- Closes the bay of four AA cells, 23 g each, in the back of a toy robot. If the toy lands on its back, the cells strike the door.
- Datum: middle of the opening, x along the cells, y up, z inward from the outer surface.
- The recess is 58.6 mm long and runs from y -29.8 to 30.4, 1.5 mm deep.
- Below its lower edge the body wall is 1.8 mm thick, with windows behind it at x ±10, each 7.7 mm wide there.
- At (-10, 35) the body has a rounded recess 8 mm wide and 3.4 mm deep. In its floor is a round pocket 4.8 mm across and 0.8 mm deep, with room for a clip on the screw, and behind that an M2 nut at z 5.6.
- Only a tool may open it, and the M2 screw, head 3.8 mm across, must stay with the door.

One screw is quickest for a parent, so the opposite edge has to hold itself. Two tabs, 7 mm wide and 1.2 mm thick, reach 1.7 mm past the lower edge and hook behind the body wall with 0.1 mm of play. The door tilts in at its foot and swings shut.

The plate is ABS, 1.5 mm thick, flush with the back and about 0.15 mm clear of the recess at its ends. An ear at the upper edge carries the screw in a cup 3.4 mm deep. The head sinks 2.2 mm and lies below the surface. Under it stays a 1.2 mm floor with a 2.3 mm hole, so a clip on the screw's neck behind that floor keeps the screw in the door.

It is injection moulded. The backs of the tabs face the outer side, so the cavity half forms them and no slide is needed.

The model, in build123d:

```python
"""Battery door."""

import math
from build123d import *

WALL = 1.8
DRAFT = 1
RIB_DRAFT = 0.6
SMALL_CLEAR = 2.3
CELL_PITCH = 14.8
BAY_LONG = 57
DOOR = 1.5
LEDGE = 0.8
DOOR_TABS, TAB_WIDE, DOOR_SCREW_X, DOOR_EAR, DOOR_CUP = (-10, 10), 7, -10, 5.4, 3.4


def grade(degrees):
    return math.tan(math.radians(degrees))


def rect(x0, x1, y0, y1):
    (x0, x1), (y0, y1) = sorted((x0, x1)), sorted((y0, y1))
    return [(x0, y0), (x1, y0), (x1, y1), (x0, y1)]


def shrunk(outline, by):
    """A polygon with each side moved inward."""
    points = [Vector(p) for p in outline]
    inward = [Vector(0, 0, 1).cross(b - a).normalized() for a, b in zip(points, points[1:] + points[:1])]
    return [p + (a + b) * (by / (1 + a.dot(b))) for p, a, b in zip(points, inward[-1:] + inward[:-1], inward)]


def stations(outline, by, count=40):
    """Evenly spaced points on the smooth curve through an outline, moved inward."""
    curve = Edge.make_spline([Vector(p) for p in outline], periodic=True)
    return [curve.position_at(k / count) + Vector(0, 0, 1).cross(curve.tangent_at(k / count)) * by for k in range(count)]


def hoop(points, z):
    return Wire([Edge.make_spline([p + Vector(0, 0, z) for p in points], periodic=True, parameters=list(range(len(points) + 1)))])


def tapered(outline, z0, z1, r=0, inset=0, draft=DRAFT, smooth=False):
    """A prism that has the outline at z0, corners of radius r, and narrows toward z1 by the draft."""
    ends = [(z0, inset), (z1, inset + abs(z1 - z0) * grade(draft))]
    if smooth:
        return Solid.make_loft([hoop(stations(outline[2:] + outline[:2], by), z) for z, by in ends], ruled=True)
    foot, top = ([Vector(p.X, p.Y, z) for p in shrunk(outline, by)] for z, by in ends)
    sides = [(foot[k - 1], foot[k], top[k], top[k - 1]) for k in range(len(outline))]
    prism = Solid(Shell([Face(Wire.make_polygon(corners)) for corners in (foot, top, *sides)])).fix()
    return prism.fillet(r, [e for e in prism.edges() if abs(e.center().Z - (z0 + z1) / 2) < 0.01]) if r else prism


def cone(at, d, z0, z1, draft=RIB_DRAFT):
    """A round pin of diameter d at z0 that narrows toward z1 by the draft."""
    plane, high = Plane((*at, z0), x_dir=(1, 0, 0), z_dir=(0, 0, z1 - z0)), abs(z1 - z0)
    return Solid.make_cone(d / 2, d / 2 - high * grade(draft), high, plane) if draft else Solid.make_cylinder(d / 2, high, plane)


def block(outline, z0, z1, mode=Mode.ADD, **shape):
    add(tapered(outline, z0, z1, **shape), mode=mode)


def posts(places, d, z0, z1, draft=RIB_DRAFT, mode=Mode.ADD):
    add([cone(at, d, z0, z1, draft) for at in places], mode=mode)


def holes(places, d, z0, z1, draft=0):
    posts(places, d, z0, z1, draft, Mode.SUBTRACT)


def door_screw(cells):
    return DOOR_SCREW_X, cells * CELL_PITCH / 2 + DOOR_EAR


def door_ear(cells, wide):
    x, y = door_screw(cells)
    return rect(x - wide / 2, x + wide / 2, y - wide, y + wide / 2)


cells = 4

half, screw = cells * CELL_PITCH / 2, door_screw(cells)
with BuildPart() as door:
    block(rect(-BAY_LONG / 2 - LEDGE + 0.15, BAY_LONG / 2 + LEDGE - 0.15, -half + 0.1, half + LEDGE - 0.15), DOOR, 0, r=0.6)
    block(door_ear(cells, 7.5), DOOR, 0, r=3.6)
    posts([screw], 7.1, DOOR, DOOR_CUP)
    holes([screw], 4.8, DOOR_CUP - 1.2, 0)
    holes([screw], SMALL_CLEAR, 0, DOOR_CUP)
    for x in DOOR_TABS:
        block(rect(x - TAB_WIDE / 2, x + TAB_WIDE / 2, -half + 0.1, -half + 2), DOOR, WALL + 0.1, draft=0)
        block(rect(x - TAB_WIDE / 2, x + TAB_WIDE / 2, -half - 1.6, -half + 2), WALL + 0.1, WALL + 1.3, draft=0)

result = door.part
```
